Pushed down a pipette's tip cone, this sleeve drops the used tip. Heights are from the cone's lower end.

- Tip: rim at 7 mm, 7 mm across, 5.3 mm open. The sleeve rests 2 mm higher and travels 8 mm under 25 N.
- Cone: 5.6 mm across at 11.5 mm, 7.1 mm at 16 mm, 8.4 mm at 77 mm, 13.4 mm at 82 to 85.5 mm, then a 14.4 mm barrel to 97 mm.
- Handle: return stop at 96.6 mm, in a mouth 22 mm wide, 11.7 mm forward and 18.4 mm back of the axis.
- Pusher: a strap 16.5 to 18.2 mm behind the axis, down to 96.9 mm, with a 4.4 mm wide eye from 105.5 to 109 mm. It also pulls the sleeve up.
- Rear cover: an opening 4.7 mm wide, from 97.1 to 100.8 mm. With the pusher held down, the eye lies behind it, and a tool presses the sleeve's latch out.

Up to 55 mm, everything must enter a 13 mm tube. Removable for cleaning; meets 70% ethanol. 50,000 a year.

A slim tube flares at the top into a flange, to reach a pusher well behind the axis. Injection-moulded polypropylene stands ethanol and lets the latch flex.

- **Tube:** 10.2 mm across at the end and 11.6 mm at 74 mm, so it clears a 13 mm bore by 0.7 mm a side. The wall is 1.2 mm, and the taper lets the long core draw.
- **End:** a 6 mm bore passes the cone and pushes on the outer 0.5 mm of the rim: 25 / 10.2 mm² = 2.5 MPa.
- **Latch:** a leg 4 mm wide and 1.6 mm thick snaps into the eye. Its barb bends it 1 mm over 8.9 mm, a strain of 1.5 x 1.6 x 1 / 8.9² = 3%.
- **Rib:** inside, a rib stands 0.25 mm off the barrel. The sleeve cannot shift forward far enough to free the 1 mm barb.
- **Flange:** tapered, to find the handle's mouth on its return.

The part in FreeCAD (millimetres):

```python
"""Ejector sleeve.

Z = 0 is the sleeve's own lower end, SLEEVE_Z (9 mm) above the cone's; +X points to the rear.
NECK_Z and FLARE_Z count from the cone's lower end, MOUTH_H and LATCH_Z from the handle's, which is HANDLE_Z above it.
"""

from math import acos, atan2, cos, degrees, radians, sin, tan

import FreeCAD as App
import Part
from FreeCAD import Vector

DRAFT = 0.6  # degrees
SLOPE = tan(radians(DRAFT))
HANDLE_Z = 94
FRONT_R = 13.3
SIDE_Y = 12.6
WALL = 1.6
SEAM_X, SEAM_Y, CORNER_X, CORNER_Y, BACK_X, BACK_Y = 10.8, 10.3, 18.6, 7.1, 20, 4.8
MOUTH_H = 2.6
RIDGE_X = 16.3
BARREL_R = 7.2
SLEEVE_Z, NECK_Z, FLARE_Z, SLEEVE_WALL, SLEEVE_BORE = 9, 74, 81, 1.2, 6
END_R, NECK_R, FLARE_PLAN = 5.1, 5.8, (8.5, 7.8, 4.6)
LATCH_Z = 11.5
LATCH_W = 4
LATCH_BARB = 1
RIB_X = BARREL_R + 0.25
STRAP_X = RIDGE_X + 0.2


def egg(r, x, small_r, z=0):
    """A circle on the axis and a smaller one at x, joined by their tangents."""
    c = (r - small_r) / x
    s = (1 - c * c) ** 0.5
    a, b = Vector(r * c, r * s, z), Vector(r * c, -r * s, z)
    d, e = Vector(x + small_r * c, -small_r * s, z), Vector(x + small_r * c, small_r * s, z)
    return Part.Wire([
        Part.Arc(a, Vector(-r, 0, z), b).toShape(),
        Part.LineSegment(b, d).toShape(),
        Part.Arc(d, Vector(x + small_r, 0, z), e).toShape(),
        Part.LineSegment(e, a).toShape(),
    ])


def grip_section(inset):
    """Handle and rear cover together: round in front, faceted behind."""
    flat_x = (FRONT_R**2 - SIDE_Y**2) ** 0.5
    side = [(-flat_x, SIDE_Y), (flat_x, SIDE_Y), (SEAM_X, SEAM_Y), (CORNER_X, CORNER_Y), (BACK_X, BACK_Y)]
    points = [Vector(x, y, 0) for x, y in side] + [Vector(x, -y, 0) for x, y in side[::-1]]
    edges = [Part.LineSegment(p, q).toShape() for p, q in zip(points, points[1:])]
    edges.append(Part.Arc(points[-1], Vector(-FRONT_R, 0, 0), points[0]).toShape())
    return Part.Wire(edges).makeOffset2D(-inset, join=2).Wires[0]


def sleeve_body(inset=0):
    """Tube, flare and skirt of the sleeve; with inset, the room inside them."""
    r, x, small_r = FLARE_PLAN[0] - inset, FLARE_PLAN[1], FLARE_PLAN[2] - inset
    low, neck, flare, top = 2 if inset else 0, NECK_Z - SLEEVE_Z, FLARE_Z - SLEEVE_Z, HANDLE_Z + MOUTH_H - SLEEVE_Z
    neck_r, grow, corner = NECK_R - inset, (top - flare) * SLOPE, acos((r - small_r) / x)
    flare_plan = egg(r, x, small_r, flare)

    def on_neck(angle):
        return Vector(neck_r * cos(radians(angle)), neck_r * sin(radians(angle)), neck)

    # the neck, in four arcs for the flare's four sides; they end where its corners are seen from the middle of its outline,
    # but for the first end, which is set at 52 degrees
    middle = flare_plan.CenterOfMass.x
    wide = degrees(atan2(r * sin(corner), r * cos(corner) - middle))
    narrow = degrees(atan2(small_r * sin(corner), x + small_r * cos(corner) - middle))
    first = degrees(corner) - 8
    angles = (first, 360 - wide, 360 - narrow, 360 + narrow, 360 + first)
    ring = Part.Wire([
        Part.Arc(on_neck(start), on_neck((start + end) / 2), on_neck(end)).toShape()
        for start, end in zip(angles, angles[1:])
    ])
    tube = Part.makeCone(END_R - inset, neck_r, neck - low, Vector(0, 0, low))
    skirt = Part.makeLoft([ring, flare_plan, egg(r + grow, x, small_r + grow, top)], True, True)
    return tube.fuse(skirt)


def upright_prism(points, z, half_width):
    """A profile of points (x, height above z), extruded to both sides of the XZ plane."""
    corners = [Vector(x, -half_width, z + h) for x, h in points]
    return Part.Face(Part.makePolygon(corners + corners[:1])).extrude(Vector(0, 2 * half_width, 0))


flange, barb = HANDLE_Z - SLEEVE_Z, STRAP_X + LATCH_BARB
top, low = flange + MOUTH_H, NECK_Z - SLEEVE_Z

sleeve = sleeve_body()
for z in (NECK_Z, FLARE_Z):
    sleeve = sleeve.makeFillet(5, [e for e in sleeve.Edges if abs(e.CenterOfMass.z - (z - SLEEVE_Z)) < 0.1])
sleeve = sleeve.makeFillet(0.4, [e for e in sleeve.Edges if e.BoundBox.ZMax < 0.01])

# The flange tapers, to find the handle's mouth as it returns
sleeve = sleeve.fuse(Part.makeLoft([
    grip_section(WALL + 0.2).translated(Vector(0, 0, flange - 0.4)),
    grip_section(WALL + 1).translated(Vector(0.5, 0, top)),
], True, True)).removeSplitter()

# a rib runs on the cone's barrel and keeps the latch in its eye
rib_sections = []
for z in (low, top):
    grow = (top - z) * SLOPE
    x0, x1, y = RIB_X - grow, RIB_X + BARREL_R + grow, 0.45 + grow
    rib_sections.append(Part.makePolygon([
        Vector(x0, -y, z), Vector(x1, -y, z), Vector(x1, y, z), Vector(x0, y, z), Vector(x0, -y, z),
    ]))
rib = Part.makeLoft(rib_sections, True, True)
sleeve = sleeve.cut(sleeve_body(SLEEVE_WALL).cut(rib))

# the rib's lead-in
sleeve = sleeve.cut(upright_prism([(RIB_X - 0.2, -2), (RIB_X + 0.9, 0), (RIB_X - 0.2, 0)], top, 1))

# the end's bore: it passes the cone, but is narrower than the tip's rim
sleeve = sleeve.cut(Part.makeCylinder(SLEEVE_BORE / 2, 6, Vector(0, 0, -3)))

# latch
latch = upright_prism([
    (STRAP_X - 1.7, MOUTH_H), (STRAP_X - 0.1, MOUTH_H), (STRAP_X - 0.1, LATCH_Z), (barb, LATCH_Z), (barb, LATCH_Z + 0.6),
    (STRAP_X - 0.4, LATCH_Z + 3), (STRAP_X - 1.3, LATCH_Z + 3),
], flange, LATCH_W / 2)
sleeve = sleeve.fuse(latch)

result = sleeve
Part.show(result)
```
